This is the outboard face of a closed aluminium housing over the drive on each side of an unmanned vehicle, left and right. Folded roof and belly sheets, 1.9 mm thick, end against it. Their outer faces have corners, in mm from the pivot axis (forward, up), at (±684, 221), (±674, 339), (±479, 426), (±410, 255), (±250, 177) and (±110, −60). The drive goes in through a hatch opening with corners at (±95, −5), (±215, 195), (±400, 290) and (±400, 392). The hatch's M4 threads lie 11 outside that edge, at every corner and at most 110 apart. A fan and a filter at (±492, 320) each need a 116 hole and four M4 threads on a 105 square. An aerial with an M12 stud sits at (−612, 292) on both sides. It carries no vehicle load, but sees rain and brush; 120 a year.

With no load beyond its fittings, the wall can be as thin as the sheets it joins. I laser cut it from 1.9 mm 5052, which welds well to the roof and belly and resists weather; powder coating follows after welding. Its outline follows their outer faces, rounded at the folds, so it covers their edges and the seam can be ground flush.

A 1.9 mm sheet is too thin to tap for M4, so every thread is a rivet nut in a 6 mm hole: 24 round the hatch and four at each vent. The hatch opening has 10 mm corner radii. It leaves 34 mm of wall under the roof, enough for the row of nuts. The aerial's hole is 12.3.

The aerial makes the hole pattern unsymmetrical. But every hole goes straight through a flat blank, so one part serves both sides, and the nuts are simply set from whichever face is outside.

The model, in CadQuery:

```python
"""Pod outer wall."""

import math
import cadquery as cq

POD_SHEET = 1.9
POD_BEND = 2.5
NUT_HOLE = {4: 6, 5: 7, 6: 9}
BOTH = (-1, 1)
POD_ROOF = [(643, 226), (684, 221), (674, 339), (479, 426)]
POD_BELLY = [POD_ROOF[0], (410, 255), (250, 177), (110, -60)]
SIDE_OPENING, SIDE_LAP, SIDE_PITCH = [(95, -5), (215, 195), (400, 290), (400, 392)], 22, 110  # for the drive unit; the most from screw to screw
VENT_Y = 492
VENT_Z = 320
VENT_HOLE = 116
VENT_PITCH = (105, 105)
ANTENNA, STUD_HOLE = (-612, 292), 12.3  # the aerial's place, and the hole for its M12 stud


def corners(pitch, about=(0, 0)):
    return [(about[0] + i * pitch[0] / 2, about[1] + j * pitch[1] / 2) for i in BOTH for j in BOTH]


def mirrored(half):
    """Half a profile, continued through its mirror image."""
    return [*half, *((-x, y) for x, y in reversed(half))]


def inset(points, by):
    """The parallel to a closed chain of corners, on its left."""
    chain = [cq.Vector(*p) for p in points]
    normals = [cq.Vector(a.y - b.y, b.x - a.x).normalized() for a, b in zip(chain, chain[1:] + chain[:1])]
    pairs = zip([normals[-1], *normals], normals)
    return [(p + (m + n) * (by / (1 + m.dot(n)))).toTuple()[:2] for p, (m, n) in zip(chain, pairs)]


def bend_angles(points):
    """Degrees by which a chain turns left at each inner corner."""
    headings = [math.degrees(math.atan2(b[1] - a[1], b[0] - a[0])) for a, b in zip(points, points[1:])]
    return [(b - a + 180) % 360 - 180 for a, b in zip(headings, headings[1:])]


def spaced(points, most):
    """The corners of a polygon, and places between them no further apart than this."""
    sides = [(a, b, math.ceil(math.dist(a, b) / most)) for a, b in zip(points, [*points[1:], points[0]])]
    return [
        (a[0] + (b[0] - a[0]) * k / count, a[1] + (b[1] - a[1]) * k / count)
        for a, b, count in sides
        for k in range(count)
    ]


POD_ROOF_LINE, POD_BELLY_LINE = mirrored(POD_ROOF), mirrored(POD_BELLY)[::-1]
SIDE_OPENING_LINE = mirrored(SIDE_OPENING)
SIDE_HATCH_SCREWS = spaced(inset(SIDE_OPENING_LINE, -SIDE_LAP / 2), SIDE_PITCH)


def rounded(points, radii):
    """A polygonal plate with a radius at each corner."""
    plate = cq.Workplane("XY").polyline(points).close().extrude(POD_SHEET)
    for (x, y), r in zip(points, radii):
        plate = plate.edges(cq.selectors.NearestToPointSelector((x, y, POD_SHEET / 2))).fillet(r)
    return plate


def outer_radii(line, t, r):
    return [r + t if angle > 0 else r for angle in bend_angles(line)]


def enclosed(upper, lower, t, r):
    """The wall that closes two folded bands."""
    return rounded([*upper[1:-1], *lower[1:-1]], [*outer_radii(upper, t, r), *outer_radii(lower, t, r)])


def side_opening():
    return rounded(SIDE_OPENING_LINE, [10] * len(SIDE_OPENING_LINE))


def make_pod_outer_wall():
    vents = [(e * VENT_Y, VENT_Z) for e in BOTH]
    vent_screws = [p for vent in vents for p in corners(VENT_PITCH, vent)]
    return (
        enclosed(POD_ROOF_LINE, POD_BELLY_LINE, POD_SHEET, POD_BEND)
        .cut(side_opening())
        .pushPoints(SIDE_HATCH_SCREWS + vent_screws)
        .circle(NUT_HOLE[4] / 2)
        .cutBlind(POD_SHEET)
        .pushPoints([ANTENNA])
        .circle(STUD_HOLE / 2)
        .cutBlind(POD_SHEET)
        .pushPoints(vents)
        .circle(VENT_HOLE / 2)
        .cutBlind(POD_SHEET)
    )


result = make_pod_outer_wall()
```
